In our artificial hand, two neighbouring fingers are pulled by one rocking bar, so that when one finger is stopped the other goes on closing. Design the bar.

It rocks on a brass pivot with a 3.95 mm shank, which will be made to suit its thickness. The two finger cords, 0.65 mm braid, leave it forward and parallel, 21.5 mm apart, with the pivot midway between. Each cord is looped through the bar and tied. The bar has to tilt up to 55° either way and should come back square by itself when both fingers pull alike. Its twin for the other two fingers has its pivot 43 mm to the side. In the worst case the pivot pulls with 300 N, so 150 N goes to each cord. The hand is worn all day, so keep it light. Two a hand makes twenty a year.

Flat sheet is enough, since the cords and the pivot pull in one plane. I take 2 mm 7075, laser-cut, with the holes finished in a jig, then tumbled and anodised.

The cord eyes stand 3 mm ahead of the pivot. A load ahead of its pivot pulls the bar back to square; with all three holes in line it would have nothing to right it.

The outline wraps a 3.5 mm radius round the pivot and 2.1 mm round each eye, with a straight front edge. At the pivot the bar is 8.6 mm deep less the 4 mm hole. Each side bends it with 150·10.75 = 1610 N mm; the section modulus there is about 17 mm³, so the stress is 95 MPa, well under a quarter of what 7075 bears.

The eyes are 1.5 mm, which passes a doubled 0.65 mm cord. Both mouths are countersunk to 2.1 mm, because a sharp edge would saw through the braid.

The model, in CadQuery:

```python
"""Small bar."""

from math import asin, atan2, cos, degrees, hypot, radians, sin
import cadquery as cq

SHEET = 2
TENDON_PITCH, BAR_LEAD = 21.5, 3  # each bar's ends stand ahead of its pivot, so that it rights itself
SMALL_HUB = 3.5
SMALL_TIP = 2.1
EYE_D = 1.5
EYE_MOUTH = 2.1
PIVOT_D = 4


def polar(r, angle, about=(0, 0)):
    return about[0] + r * cos(radians(angle)), about[1] + r * sin(radians(angle))


EYES = [(BAR_LEAD, y * TENDON_PITCH / 2) for y in (1, -1)]
upper, lower = EYES

# direction in which the flank between hub and upper tip faces
flank = 90 + degrees(atan2(upper[1], upper[0]) - asin((SMALL_HUB - SMALL_TIP) / hypot(*upper)))

part = (
    cq.Workplane("XY")
    .moveTo(*polar(SMALL_HUB, flank))
    .threePointArc((-SMALL_HUB, 0), polar(SMALL_HUB, -flank))
    .lineTo(*polar(SMALL_TIP, -flank, lower))
    .threePointArc(polar(SMALL_TIP, -flank / 2, lower), polar(SMALL_TIP, 0, lower))
    .lineTo(*polar(SMALL_TIP, 0, upper))
    .threePointArc(polar(SMALL_TIP, flank / 2, upper), polar(SMALL_TIP, flank, upper))
    .close()
    .extrude(SHEET)
)
part = part.faces(">Z").workplane(origin=(0, 0, 0)).hole(PIVOT_D)
for side in (">Z", "<Z"):  # both mouths of each
    part = (
        part.faces(side)
        .workplane(origin=(0, 0, 0))
        .pushPoints(EYES)
        .cskHole(EYE_D, EYE_MOUTH, 90)
    )

result = part
```
